A small cable cover is screwed to the top of a robot's thermoformed ABS shell. This part gives its screws a hold from inside.

- Datum: middle of the shell's opening, 104 mm across and 78 mm long, with 8 mm corner radii.
- Shell: 3.3 mm thick and flat here, with 4.5 mm holes at x = ±61, y = ±47 mm.
- Cover: 136 × 110 mm, on a foam gasket that must be squeezed all round. Its M3 screws reach 4.7 mm below the shell's underside.
- Cables pass through the opening, which must stay free.
- Posts leave 152 mm of width; the next opening's frame begins 69 mm in front of the datum.
- The screws are opened whenever a payload's cables change.
- Damp air; 100 a year.

Threads in 3.3 mm of ABS would wear out after a few openings, and loose nuts would fall into the electronics. One steel ring bonded under the shell replaces both.

It is laser-cut from 3 mm S235 and tapped M3 at the four screw places. Six turns of thread in steel stand repeated use, and the screws still come through by 1.7 mm.

The outside matches the cover at 136 × 110 mm, and the inside matches the opening at 104 × 78 mm. That makes a band 16 mm wide: enough area for the adhesive, with no edge in the cables' way. Because the band is closed, it also stiffens the soft rim of the opening between the screws, where the gasket would otherwise press the plastic down, away from the cover.

Zinc plating, 5 µm thick, protects it from damp, threads included. It takes about 0.02 mm off their pitch diameter, which the normal allowance of an M3 screw takes up.

The part in CadQuery (millimetres):

```python
"""Rear cover frame."""

import cadquery as cq

SIDES = (1, -1)
HATCH_W = 136
HATCH_T = 3
HATCH_R = 8
REAR_COVER_L = 110
HATCH_LAP = 16
HATCH_SCREW_IN = 7
REAR_COVER_SCREWS = [(s * (HATCH_W / 2 - HATCH_SCREW_IN), k * (REAR_COVER_L / 2 - HATCH_SCREW_IN - 1))
                     for s in SIDES for k in SIDES]


def hatch_ring(long, screws, hole):
    opening = (
        cq.Workplane("XY")
        .rect(HATCH_W - 2 * HATCH_LAP, long - 2 * HATCH_LAP)
        .extrude(HATCH_T)
        .edges("|Z")
        .fillet(HATCH_R)
    )
    return (
        cq.Workplane("XY")
        .rect(HATCH_W, long)
        .extrude(HATCH_T)
        .edges("|Z")
        .fillet(HATCH_R)
        .cut(opening)
        .cut(cq.Workplane("XY").pushPoints(screws).circle(hole / 2).extrude(HATCH_T))
    )


result = hatch_ring(REAR_COVER_L, REAR_COVER_SCREWS, 3)
```
